A glass code disc, 30 mm across with an 8 mm bore and 1 mm thick, must run true on the end of a servo motor's shaft at up to 6000 rpm, and this hub carries it. With z = 0 at the disc's front face and z rising away from the motor, the shaft end is 5.99 mm across, runs from z = −9 to −1, and has an M3 thread for a screw with a 5.5 mm head; a circuit board with an 8 mm bore begins at z = 2.8. The disc's pattern is off centre by up to 0.1 mm and must be trued on the hub, and the hub must be free to turn to any angle on the shaft before it is fixed. The yearly need is 40,000.

Running true is the whole task, so the hub is turned from 6061 bar, and the disc's seat is cut in a second chucking on a collet. A 6 mm bore, 5 mm long, leaves 0.01 mm of play on the shaft. It has no flat or key, so any angle can be set. The central screw then clamps the hub's 2.5 mm floor against the shaft's end.

The disc is bonded to a flange 14 mm across and 1.5 mm thick. The nose inside the glass is 7.8 mm across, which lets the disc shift 0.1 mm each way while its pattern is centred. The nose stands 0.5 mm above the glass, so the screw head never touches the disc, and ends 1.3 mm short of the board. Behind the flange the body is 10 mm across. A small chamfer leads the bore onto the shaft.

The model, in CadQuery:

```python
"""Disc hub."""

import cadquery as cq

LEAD_IN = 0.3
CLEAR = {2: 2.4, 2.5: 2.9, 3: 3.4}
STUB_D = 6
SHAFT_END = 101
DISC_AT = 102
DISC_BORE = 8
DISC_HUB_AT, DISC_HUB_END, DISC_HUB_D, DISC_SEAT = 96, 103.5, 10, (14, 1.5)
DISC_SHIFT = 0.1

DISC_HUB = [
    (DISC_BORE / 2 - DISC_SHIFT - 0.2, DISC_HUB_END - DISC_AT),
    (DISC_BORE / 2 - DISC_SHIFT, DISC_HUB_END - DISC_AT - 0.2),
    (DISC_BORE / 2 - DISC_SHIFT, 0),
    (DISC_SEAT[0] / 2, 0),
    (DISC_SEAT[0] / 2, -DISC_SEAT[1]),
    (DISC_HUB_D / 2, -DISC_SEAT[1]),
    (DISC_HUB_D / 2, DISC_HUB_AT - DISC_AT),
]

hub = (
    cq.Workplane("XZ")
    .polyline([
        *DISC_HUB,
        (STUB_D / 2 + LEAD_IN, DISC_HUB_AT - DISC_AT),
        (STUB_D / 2, DISC_HUB_AT - DISC_AT + LEAD_IN),
        (STUB_D / 2, SHAFT_END - DISC_AT),
        (CLEAR[3] / 2, SHAFT_END - DISC_AT),
        (CLEAR[3] / 2, DISC_HUB_END - DISC_AT),
    ])
    .close()
    .revolve(360, (0, 0, 0), (0, 1, 0))
)

result = hub
```
